- Sits at each end of a magnet rotor and gives the balancer metal to drill away: at least 20 g mm a ring.
- Shaft seat: 22.06 js6, steel, reaching 9 mm out from the core's end. The ring is pressed on and must stay tight at 125 °C and 3,000 rpm.
- Datum: the core's end face. At one end a key stands 1.5 out of it, up to 13.0 from the axis. At the other a shaft collar, 26 across, stands 2.0 out. The same ring should fit both.
- The magnets end 0.25 behind that face, so the ring must not draw their flux.
- The rotor is 42 across and passes through a 43 bore with the rings on.
- 10,000 a year.

Steel so close to the magnets would short-circuit some of their flux, and aluminium gives little weight to each drilling. Brass C360 is non-magnetic, heavy and quick to turn from bar.

The ring is 39 across, inside the rotor's 42, and 7 thick. A hole 5 across and 4 deep removes 0.67 g; at 16 radius that is 10.7 g mm, so three neighbouring holes give well over 20.

A recess, 27 across and 1.9 deep, lets one form serve both ends. It clears the key at one end; at the other its floor seats on the collar, with 0.1 left to the core.

The bore is 22 H7, at least 0.032 tight on its seat. Brass outgrows steel by about 0.021 over a 105 K rise, so some 0.01 of grip remains at 125 °C. A 0.5 lead-in starts the press straight.

The model, in CadQuery:

```python
"""Balance ring."""

import cadquery as cq

LEAD_IN = 0.5
BALANCE_D = 39
BALANCE_BORE = 22
BALANCE_T = 7
BALANCE_RECESS_D, BALANCE_RECESS_L = 27, 1.9  # goes over the collar or the key's end


def half_section(*points):
    """A section to revolve about z, from (diameter, z)."""
    return cq.Workplane("XZ").polyline([(d / 2, z) for d, z in points]).close()


def balance_bore():
    """The recess and the lead-in of the press bore, from the core's side."""
    return [
        (BALANCE_RECESS_D, 0),
        (BALANCE_RECESS_D, BALANCE_RECESS_L),
        (BALANCE_BORE + 2 * LEAD_IN, BALANCE_RECESS_L),
        (BALANCE_BORE, BALANCE_RECESS_L + LEAD_IN),
    ]


c, t = LEAD_IN, BALANCE_T
balance = half_section(
    (BALANCE_D, 0),
    (BALANCE_D, t - c),
    (BALANCE_D - 2 * c, t),
    (BALANCE_BORE, t),
    *balance_bore()[::-1],
).revolve(360, (0, 0, 0), (0, 1, 0))

result = balance
```
